The top of a packing table is an 18 mm MDF board, 996 mm long at its sides, and each side edge must be built up from below to 30 mm, flush with the board's edge, so that a 30 mm edging can be glued on. The same build-up carries an emergency stop valve by a flange 72 × 20 × 3 mm, centred 110 mm from the middle of the edge and 13 mm in from it, with two 4.2 × 25 mm tapping screws 58 mm apart along the edge. The button's axis lies 24 mm under the flange's seat and may be struck inward with 150 N; the frame's legs begin 68 mm in from the edge. The two sides of the table are the same when it is turned half round, and 120 pieces are needed a year.

Thickness and length follow from the edge: 12 mm under an 18 mm board makes 30 mm, and the strip runs the full 996 mm. MDF glues well to the board and moves with it, and a saw is the only machine the outline needs.

The width is set by the valve. At 26 mm the strip backs the 20 mm flange with 3 mm to spare on each side, and stays well clear of the legs.

Two 2.8 mm pilots go right through on the centre line, 81 and 139 mm from the middle. The screws pass flange and strip and still enter the board by 10 mm, so the glue line does not carry the valve alone. A 150 N blow gives 3.6 N m; over the 10 mm from the flange's edge to the screws that is 180 N a screw.

Turned end for end, the same piece serves the other side.

The part in FreeCAD (millimetres):

```python
"""Side batten."""

import FreeCAD as App
import Part
from FreeCAD import Vector

TABLE_D = 1000
BOARD_T, BAND_T, BAND_H = 18, 2, 30
BOARD_D = TABLE_D - 2 * BAND_T
BATTEN_W = 26
BATTEN_T = BAND_H - BOARD_T
PILOT_D = 2.8
STOP_Y = 110
STOP_SCREW = 29
BATTEN_PILOTS = [(side * STOP_SCREW - STOP_Y, 0) for side in (-1, 1)]
length = BOARD_D
wide = BATTEN_W
pilots = BATTEN_PILOTS

strip = Part.makeBox(length, wide, BATTEN_T, Vector(-length / 2, -wide / 2, -BATTEN_T / 2))
for x, y in pilots:
    strip = strip.cut(Part.makeCylinder(PILOT_D / 2, BATTEN_T + 2, Vector(x, y, -BATTEN_T / 2 - 1)))

result = strip
Part.show(result)
```
